Cooling air enters one end wall of a generator enclosure through slots, and a hood keeps the rain off them; this part is the hood's top and upper front, between two side plates 1946 mm apart. From its top edge, close to the wall, it must reach down 500 mm to a bank of louvres, where the side plates stand 210 mm out from the wall. Behind it the wall has eight rows of slots, 265 to 405 mm below the top edge, each row with 0.028 m² of opening, and air comes up to them from below. It stands in driving rain, and 400 are needed a year.

Rain has to run off and air has to reach the upper slots. I fold one sheet of 2 mm DC01 into four faces, 1946 mm long to fit between the side plates, and powder coat it after they are welded on.

The top slopes down at about 43° to a front only 45 mm from the wall. That is just deep enough: above the next bend lie three rows of slots with 0.085 m², and the passage in front of them is 45 mm × 1946 mm, or 0.088 m². Lower down, where the air for all eight rows passes, the sheet slopes out to 210 mm and meets the side plates' front edge.

A last upright face of 30 mm stiffens the long lower edge and lets water drip clear of it. No face is flat enough to hold a puddle.

The top edge stands 2.6 mm clear of the wall. Left open, that gap would let rain that runs down the wall above it get behind the hood and onto the slots. Once the hood is screwed on, I fill the gap with a bead of polyurethane sealant along all 1946 mm, smoothed to slope outward so that the water runs on down the top.

The model, in build123d:

```python
"""Hood cover. The slotted wall's face lies at x = 2, with the open air toward -x; the top edge is at z = 3000."""

from build123d import *

def about(middle, size):
    return middle - size / 2, middle + size / 2


X, Y, Z = Vector(1, 0, 0), Vector(0, 1, 0), Vector(0, 0, 1)
SHEET = 2
BEND = {2: 2, 3: 3, 4: 4, 5: 5, 6: 8, 12: 20}  # thickness: inside radius
HOOD_HALF = 975
HOOD_TOP = [(-2, 3000), (-45, 2960), (-45, 2680), (-210, 2530), (-210, 2500)]  # sealant closes the gap between its top edge and the wall


def across(axis, at=0):
    """The sketch plane square to an axis. Its points are (y, z) for X, (x, z) for Y and (x, y) for Z."""
    return Plane.YZ.offset(at) if axis == X else Plane.XZ.offset(-at) if axis == Y else Plane.XY.offset(at)


def outline(corners):
    """A polygon; a third number rounds that corner."""
    with BuildSketch() as sketch:
        Polygon(*[corner[:2] for corner in corners], align=None)
        for u, v, radius in (corner for corner in corners if len(corner) > 2 and corner[2]):
            fillet(sketch.vertices().sort_by_distance((u, v, 0))[0], radius)
    return sketch.sketch


def prism(axis, span, corners, mode=Mode.ADD, spots=((0, 0),)):
    section = outline(corners).face()
    extrude([across(axis, span[0]) * Pos(*spot) * section for spot in spots], amount=span[1] - span[0], dir=axis, mode=mode)


def beside(path, distance):
    """The parallel of a path, on its left."""
    points = [Vector(*corner[:2]) for corner in path]
    normals = [Z.cross(b - a).normalized() for a, b in zip(points, points[1:])]
    return [tuple(point + (m + n) * distance / (1 + m.dot(n)))[:2] for point, m, n in zip(points, normals[:1] + normals, normals + normals[-1:])]


def fold(axis, span, path, t=SHEET, bend=0):
    """A folded strip. The metal lies on the left of the path; a third number is that bend's inside radius."""
    face, back = [corner[:2] for corner in path], beside(path, t)
    for i in range(1, len(path) - 1):
        a, b, c = (Vector(*corner[:2]) for corner in path[i - 1 : i + 2])
        radius, outside = path[i][2] if len(path[i]) > 2 else bend or BEND[t], (b - a).cross(c - b).Z > 0
        face[i], back[i] = (*face[i], radius + t * outside), (*back[i], radius + t * (not outside))
    prism(axis, span, face + back[::-1])


with BuildPart() as cover:
    fold(Y, about(0, 2 * (HOOD_HALF - SHEET)), HOOD_TOP)

result = cover.part
```
